A powered leg brace must not bend backward at the knee. We need the block that stops it straight, two per brace, 40 a year.

All sizes are from the knee axis, with the leg straight. The shank is a bar whose flat front face lies 15 ahead of the axis; it is 17.8 wide and at full thickness down to 80 below. The thigh ends in a level face 38 below the axis, which reaches from 17 to 25 ahead and is wider than the bar. The block sits on the bar and meets that face. Holes may be put in the bar where you like.

The drive can press the knee into the stop with 92 N m at every step. Mud gets in. A worn block must be exchangeable.

The force depends on how far ahead of the axis the faces meet. A block 8 mm deep touches from 17 to 23 mm, so 92 N m / 20 mm = 4.6 kN. Its top has 4 mm corner radii that leave 8 mm of flat, and 8 x 6 mm carries 96 MPa. That suits 7075-T6, milled in outline and faced.

Screws alone would have to hold 4.6 kN by friction or be sheared. A 5 mm hardened dowel takes it instead, at 234 MPa in shear, in a reamed hole 17 mm below the top. Two M6 screws, 8 mm above and below it, only hold the block against the bar.

It is 16 mm wide, inside the bar's 17.8, and 34 mm long. Undoing two screws frees it.

The part in CadQuery (millimetres):

```python
"""Knee stop. Meets the thigh's level face when the knee is straight; the origin is at its top, on the bar."""

import cadquery as cq

LEAD_IN = 0.4
CLEAR = {2.5: 2.9, 3: 3.4, 4: 4.5, 5: 5.5, 6: 6.6, 8: 9}
NOSE_END = -38
KNEE_STOP, KNEE_STOP_SCREW_Z = (16, 8, 34), (-47, -63)
KNEE_DOWEL_Z = sum(KNEE_STOP_SCREW_Z) / 2  # a dowel takes the stop's 4.6 kN

w, deep, long = KNEE_STOP
stop = (
    cq.Workplane("XZ")
    .center(0, -long / 2)
    .rect(w, long)
    .extrude(deep)
    .edges("|Y and >Z")
    .fillet(4)
    .edges("|Y and <Z")
    .fillet(7.5)
)
stop = (
    stop.faces("<Y")
    .workplane(origin=(0, 0, 0))
    .pushPoints([(0, z - NOSE_END) for z in KNEE_STOP_SCREW_Z])
    .hole(CLEAR[6])
)

# An H7 hole with a lead-in at each open end.
stop = (
    stop.faces("<Y")
    .workplane(origin=(0, 0, 0))
    .pushPoints([(0, KNEE_DOWEL_Z - NOSE_END)])
    .hole(5.02)
    .edges(cq.selectors.RadiusNthSelector(0))
    .chamfer(LEAD_IN)
)

result = stop
```
